Six small supports hold the removable equipment deck of a floor-sweeping robot to the inner faces of its two 4 mm steel side plates. Measured from the corner where a plate's inner face meets the deck's underside, each takes one M4 × 8 screw, 10 mm inward, through a 4.5 mm hole in the 3 mm deck; all six holes must line up with one laser-cut deck, although the frame distorts as it is made. Allow 150 N downward at a screw when a technician leans on the deck, in dusty indoor air, and plan for 1,200 a year.

The hard part is position, not strength. I use a 20 × 20 mm tab of 4 mm S235, laser-cut and welded to the side plate with its top level with the deck's underside. Its M4 hole sits in the middle, 10 mm from the plate, and is drilled and tapped only after welding, from a jig. Heat can then move the tab without moving the thread.

At the weld, 150 × 10 = 1,500 N mm acts on a section of 20 × 4² / 6 = 53 mm³, which is 28 MPa. Thickness is set by the thread: 4 mm gives the screw one diameter of engagement. The two free corners are rounded to 5 mm because hands reach in here, while the welded edge keeps nearly square corners for a full seam. Powder coat protects it, with the thread masked.

CAD program (build123d, mm):

```python
"""Deck tab, about the centre of its hole on the top face; the edge at y = 10 is welded to the side plate.
The hole is drilled and tapped after welding, from a jig that lies against the frame's cross wall."""

from build123d import *

CUT = Mode.SUBTRACT
PLATE = 4
DECK_TAB = 20


def rounded(width, length, radius, at=(0, 0), front=None):
    with BuildSketch() as outline:
        with Locations(at):
            Rectangle(width, length)
        fillet(outline.vertices().group_by(Axis.Y)[0], front or radius)
        fillet(outline.vertices().filter_by(lambda v: v.Y > at[1] + length / 2 - 0.01), radius)
    return outline.sketch


def discs(points, diameter):
    """Round holes in the sketch in hand."""
    with Locations(*points):
        Circle(diameter / 2, mode=CUT)


with BuildPart() as tab:
    with BuildSketch():
        add(rounded(DECK_TAB, DECK_TAB, 0.5, front=5))
        discs([(0, 0)], 4)  # M4
    extrude(amount=-PLATE)

result = tab.part
```
